- Job: carries a hand-cranked gear model on a plain bench and keeps its two posts and its crank bracket in place.
- Datum: middle of the top face; x to the right, y to the back.
- Posts at (-80.5, 56) and (34.6, 56): 20 mm square shoulders, with 14 mm square tenons (corner radius 3.5) reaching 10.5 mm down. Each is drawn down by an M6 × 16 screw, head 3.3 mm high, on a washer 22 × 2.
- Bracket foot, 6 mm thick: 4 mm dowels at (88, -25.5) and (112, -25.5), reaching 8 mm down; M4 × 20 screws at (92, -40) and (108, -40), with washers 12 × 1 and nuts 5 mm high.
- Shafts overhead end at x = -135 and x = 131.
- Load: 100 N along x, or 170 N along y, on a post 85 mm up.
- Nothing may touch the bench but the base itself. Shelf space 350 × 300 mm; whole model under 4 kg, of which the rest takes 2.1 kg.
- 200 a year, dry classroom.

The base has to grip steel tenons and stay under 1.9 kg. Plywood does both: its crossed plies resist splitting around a tight hole, and 300 × 240 × 18 mm weighs about 0.9 kg. That size also covers both shaft ends.

Mortises and dowel holes are routed in one set-up, which keeps the posts in line with the bracket. They are 0.1 mm under the steel, so that posts and dowels drive in tight.

From below, a recess 24 mm across and 6 mm deep takes each post's washer and screw head, 5.3 mm together, and leaves 12 mm of wood. That is 1.5 mm more than the tenon, so the washer clamps wood even if the sheet is nearly 1 mm thin.

The bracket's nuts share one slot, 11 mm deep. Foot, remaining wood, washer and nut add up to 6 + 7 + 1 + 5 = 19 mm, so a 20 mm screw just passes through. The top edges are broken by 1 mm for the hands.

The part in OpenSCAD (millimetres):

```openscad
// Base. The origin is the middle of the underside, so the brief's datum lies at z = 18.

$fn = 96;
eps = 0.01;

WOOD_PRESS = 0.1;  // off a hole in the board that steel is driven into
FLAT = 0.5;
CLEAR_M4 = 4.5;
BOARD_W = 300;
BOARD_D = 240;
BOARD_EDGE = 1;
BOARD_T = 18;
// recesses under the board
POST_SINK = 6;
POST_SINK_D = 24;
FOOT_SINK = 11;
FOOT_SINK_W = 14;
CENTRE_X = -23;
AXLE_Y = 56;
POST = 20;
TENON = 14;
TENON_R = 3.5;
RING_D = 94;
SHOULDER_AT = RING_D / 2 - FLAT;  // from the middle of the differential to the flats of its ring, on which the shims bear
SHIM_T = 1;
POST_AT = SHOULDER_AT + SHIM_T + POST / 2;
APEX_AT = 123;  // the input shaft's axis, from the middle of the differential
BOSS_AT = 88;
FOOT_HOLE_X = 8;
FOOT_HOLE_Y = -8;
DOWEL_D = 4;
DOWEL_X = 12;
DOWEL_Y = 6.5;
DOWEL_HOLE = 9;
FLOAT = 0.1;  // end float
// the drive's thrust keeps the differential on the left post, so the end float is all at the right
POST_PLACES = [[CENTRE_X - POST_AT, AXLE_Y], [CENTRE_X + POST_AT + FLOAT, AXLE_Y]];
BRACKET_X = CENTRE_X + APEX_AT;
BRACKET_Y = AXLE_Y - BOSS_AT;
DOWEL_PLACES = [for (way = [-1, 1]) [BRACKET_X + way * DOWEL_X, BRACKET_Y + DOWEL_Y]];
FOOT_PLACES = [for (way = [-1, 1]) [BRACKET_X + way * FOOT_HOLE_X, BRACKET_Y + FOOT_HOLE_Y]];

module base() {
    hull() {
        translate([-BOARD_W / 2, -BOARD_D / 2, 0])
            cube([BOARD_W, BOARD_D, BOARD_T - BOARD_EDGE]);
        translate([-BOARD_W / 2 + BOARD_EDGE, -BOARD_D / 2 + BOARD_EDGE, 0])
            cube([BOARD_W - 2 * BOARD_EDGE, BOARD_D - 2 * BOARD_EDGE, BOARD_T]);
    }
}

module tenons() {
    r = TENON_R - WOOD_PRESS / 2;
    for (p = POST_PLACES)
        translate([p.x, p.y, -eps])
            linear_extrude(BOARD_T + 2 * eps)
                offset(r = r)
                    square(TENON - WOOD_PRESS - 2 * r, center = true);
}

module post_sinks() {
    for (p = POST_PLACES)
        translate([p.x, p.y, -eps])
            cylinder(d = POST_SINK_D, h = POST_SINK + eps);
}

module foot_sink() {
    hull()
        for (p = FOOT_PLACES)
            translate([p.x, p.y, -eps])
                cylinder(d = FOOT_SINK_W, h = FOOT_SINK + eps);
}

module foot_holes() {
    for (p = FOOT_PLACES)
        translate([p.x, p.y, -eps])
            cylinder(d = CLEAR_M4, h = BOARD_T + 2 * eps);
}

module dowel_holes() {
    for (p = DOWEL_PLACES)
        translate([p.x, p.y, BOARD_T - DOWEL_HOLE])
            cylinder(d = DOWEL_D - WOOD_PRESS, h = DOWEL_HOLE + eps);
}

difference() {
    base();
    tenons();
    post_sinks();
    foot_sink();
    foot_holes();
    dowel_holes();
}
```
